A quarter-turn latch holds our chamber door on its seal until the pump draws it in. You have the lever; we build 40 machines a year.

Datum is the pivot, a 10 mm shoulder screw in the door's face. Under its head are 12.9 mm for a 2 mm shim, the lever, and a wave washer, its brake, held at 0.9 mm.

Latched, a tongue points sideways under a keeper's lip. The lip is 12 mm above the door's face and begins 41 mm from the pivot; the slot beneath it is closed at 62 mm. The slot's upper end, 12 mm above pivot height, stops the tongue.

Open, the arm lies level, away from the keeper, against an 8 mm pin 45 mm out and 16 mm up.

Venting loads the tongue with 400 N. The operator turns a grip on an M8 screw with about 40 N.

An L in one plane does both jobs: a tongue for the keeper and an arm for the hand. It can therefore be laser-cut from flat stock.

The stack under the screw's head leaves exactly 10 mm for the lever. The stock is ground within 0.05 mm, because every error in thickness changes the washer's 0.9 mm and with it the brake. Bare 304 stainless has no coating for the keeper to rub off.

Tongue and arm are 24 mm wide. Their edges thus lie 12 mm from the pivot's centre line, where keeper and pin stop them square.

The tongue reaches 59 mm, which puts 18 mm under the lip and leaves 3 mm at the slot's end. With 400 N in the middle of that overlap, the tongue's root sees 38 MPa (400 x 38 / (24 x 10² / 6)).

The grip's M8 thread is 130 mm from the pivot, where 40 N gives 5.2 N m.

The part in OpenSCAD (millimetres):

```openscad
// Latch lever. About its pivot: the tongue points along +x, the arm down -y.

$fn = 96;

LEVER_L = 130;
LEVER_W = 24;
LEVER_T = 10;
TONGUE = 59;
PIVOT_HOLE = 10.1;
END_HOLE = 8;
TIP_R = 4;
INNER_R = 8;
eps = 0.01;

module arm() {
    hull()
        for (y = [0, -LEVER_L])
            translate([0, y]) circle(d = LEVER_W);
}

module tongue() {
    hull() {
        translate([0, -LEVER_W / 2]) square([TONGUE - TIP_R, LEVER_W]);
        for (side = [-1, 1])
            translate([TONGUE - TIP_R, side * (LEVER_W / 2 - TIP_R)])
                circle(TIP_R);
    }
}

// Fillet in the corner between the arm and the tongue
module inner_fillet() {
    translate([LEVER_W / 2, -LEVER_W / 2 - INNER_R])
        difference() {
            translate([-eps, 0]) square(INNER_R + eps);
            translate([INNER_R, 0]) circle(INNER_R);
        }
}

module outline() {
    arm();
    tongue();
    // the two shifts cancel: this repeats the fillet below and adds nothing
    translate([0, eps]) intersection() {
        translate([0, -eps]) inner_fillet();
        translate([0, -LEVER_W]) square([TONGUE, LEVER_W]);
    }
    inner_fillet();
}

module drill(d, place, depth) {
    translate([place[0], place[1], -eps])
        cylinder(d = d, h = depth + 2 * eps);
}

difference() {
    linear_extrude(LEVER_T) outline();
    drill(PIVOT_HOLE, [0, 0], LEVER_T);
    drill(END_HOLE, [0, -LEVER_L], LEVER_T);
}
```
